Design the arm that carries one rotor of a hired-out quadcopter, which sees hard landings; 1,600 are needed a year, and one shape should serve all four corners. Measured along the arm from the craft's centre, two plates at most 10 mm apart clamp it out to 97 mm, with an M4 screw at 50, a 5 mm spring pin at 70 and an M3 screw at 91, while an M3 board screw passes at 21.5 mm, 1.2 mm off the middle toward the farther of the neighbouring arms, which lie at 83.5° and 96.5°. The motor stands at 323 mm on four diagonal M4 screws on a 30 mm circle, with an 8.8 mm screw head 0.4 mm below its face and a need for air from beneath; a brace takes two M3 screws at 214 and 226 mm, 9 mm off the middle toward the arm at 83.5°, a wire sleeve 11.6 mm wide lies along the top, and the rotor pulls up with 63 N.

At the 91 mm screw the rotor's moment is 63 N x 232 mm = 14.6 N m. A section 16 mm wide and 8 mm thick, less the hole, sees about 108 MPa. The pin's section is worked harder: 63 N x 253 mm = 15.9 N m on the 11 mm that its hole leaves is up to about 138 MPa, if the plates take none of it before the pin. I mill it from aluminium 7075-T6, which yields near 500 MPa and leaves a reserve for hard landings.

Eight slots of 17 x 7 mm, hidden under the wire sleeve, save about 20 g. Stress beside the first is about 120 MPa. They are short, with 3 mm ribs between, to keep stiffness in twist.

The arm is alike on both faces, so turning it over makes the opposite hand. Its root is a wedge that meets its neighbours, with an open notch for the board screw, so the arm can be drawn straight out. At the motor, a 12 mm hole clears the screw head and three 9 mm holes let air in.

CAD program (CadQuery, mm):

```python
"""Arm. One arm serves all four corners: two of them are turned over."""

import math
import cadquery as cq

MOTOR_X, MOTOR_Y = 241, 215
ARM_REACH = math.hypot(MOTOR_X, MOTOR_Y)
ARM_ANGLE = math.degrees(math.atan2(MOTOR_Y, MOTOR_X))
ARM_T = 8
M3_CLEAR = 3.2
M4_CLEAR = 4.2
ARM_W, ARM_CHAMFER = 16, 0.5
ROOT_SCREW, CORNER_POST = 50, 91
ROOT_PIN = 70
PIN_D = 5
ROOT_START, ROOT_BUTT, ROOT_TAPER, ROOT_GAP, ROOT_NOTCH, ROOT_HOLE, ROOT_HOLE_D = 9, 23, 46, 0.2, 3.6, 35, 13
PAD_R, PAD_TIP, PAD_BLEND = 20, 23, 50
PAD_RELIEF, PAD_VENT, PAD_VENT_D = 12, 13, 9  # under the motor's shaft and between its feet
ARM_SLOT, ARM_SLOT_FIRST, ARM_SLOT_PITCH, ARM_SLOTS = (17, 7), 145, 20, 8
LUG_SCREWS, LUG_OFFSET, LUG_EDGE = (214, 226), -9, -13.5
FOOT_PCD = 30
STACK = 30.5


def polar(radius, angle):
    return radius * math.cos(math.radians(angle)), radius * math.sin(math.radians(angle))


def outline(plane, corners):
    """A closed wire through corners (x, y, radius), each rounded to its radius."""
    points, turns = [cq.Vector(x, y) for x, y, _ in corners], []
    for k, (_, _, radius) in enumerate(corners):
        here = points[k]
        back, ahead = (points[k - 1] - here).normalized(), (points[(k + 1) % len(points)] - here).normalized()
        half = math.acos(max(-1, back.dot(ahead))) / 2
        run = radius / math.tan(half)
        crown = here + (back + ahead).normalized() * (radius / math.sin(half) - radius)
        turns.append((here + back * run, crown, here + ahead * run))
    wire = plane.moveTo(turns[-1][2].x, turns[-1][2].y)
    for start, crown, end in turns:
        wire = wire.lineTo(start.x, start.y).threePointArc(crown, end)
    return wire.close()


FOOT_SCREWS = [polar(FOOT_PCD / 2, 45 + 90 * k) for k in range(4)]

half, ramp = ARM_W / 2, -LUG_EDGE - ARM_W / 2
butts = [(x + ROOT_GAP, y, 1.5) for angle, radii in ((90 - ARM_ANGLE, (ROOT_BUTT, ROOT_START)), (-ARM_ANGLE, (ROOT_START, ROOT_BUTT)))
         for x, y in (polar(radius, angle) for radius in radii)]
notch_x, notch_y = polar(math.hypot(STACK, STACK) / 2, 45 - ARM_ANGLE)
first, last = LUG_SCREWS
lug = [(first - 4 - 2 * ramp, -half, 10), (first - 4, LUG_EDGE, 5), (last + 4, LUG_EDGE, 5), (last + 4 + 2 * ramp, -half, 10)]
pad = [(ARM_REACH - 2 * PAD_R, -half, PAD_BLEND), (ARM_REACH - 0.7 * PAD_R, -PAD_R, 16), (ARM_REACH + 0.7 * PAD_R, -PAD_R, 13)]
corners = [*butts, (ROOT_TAPER, -half, 20), *lug, *pad, (ARM_REACH + PAD_TIP, 0, 8), *[(x, -y, r) for x, y, r in reversed(pad)], (ROOT_TAPER, half, 20)]

bottom = cq.Workplane("XY", origin=(0, 0, -ARM_T / 2))
notch = bottom.center(notch_x / 2, notch_y).slot2D(notch_x + ROOT_NOTCH, ROOT_NOTCH).extrude(ARM_T)
slots = (
    bottom.pushPoints([(ARM_SLOT_FIRST + ARM_SLOT_PITCH * k, 0) for k in range(ARM_SLOTS)])
    .slot2D(*ARM_SLOT)
    .extrude(ARM_T)
)

arm = (
    outline(bottom, corners)
    .extrude(ARM_T)
    .cut(notch)
    .cut(slots)
    .faces("|Z")
    .edges()
    .chamfer(ARM_CHAMFER)
)

result = (
    arm.faces(">Z")
    .workplane(origin=(0, 0, 0))
    .pushPoints([(CORNER_POST, 0), *[(along, LUG_OFFSET) for along in LUG_SCREWS]])
    .hole(M3_CLEAR)
    .pushPoints([(ROOT_SCREW, 0), *[(ARM_REACH + x, y) for x, y in FOOT_SCREWS]])
    .hole(M4_CLEAR)
    .pushPoints([(ROOT_PIN, 0)])
    .hole(PIN_D)
    .pushPoints([(ROOT_HOLE, 0)])
    .hole(ROOT_HOLE_D)
    .pushPoints([(ARM_REACH, 0)])
    .hole(PAD_RELIEF)
    .pushPoints([(ARM_REACH + x, y) for x, y in (polar(PAD_VENT, angle) for angle in (-90, 0, 90))])
    .hole(PAD_VENT_D)
)
```
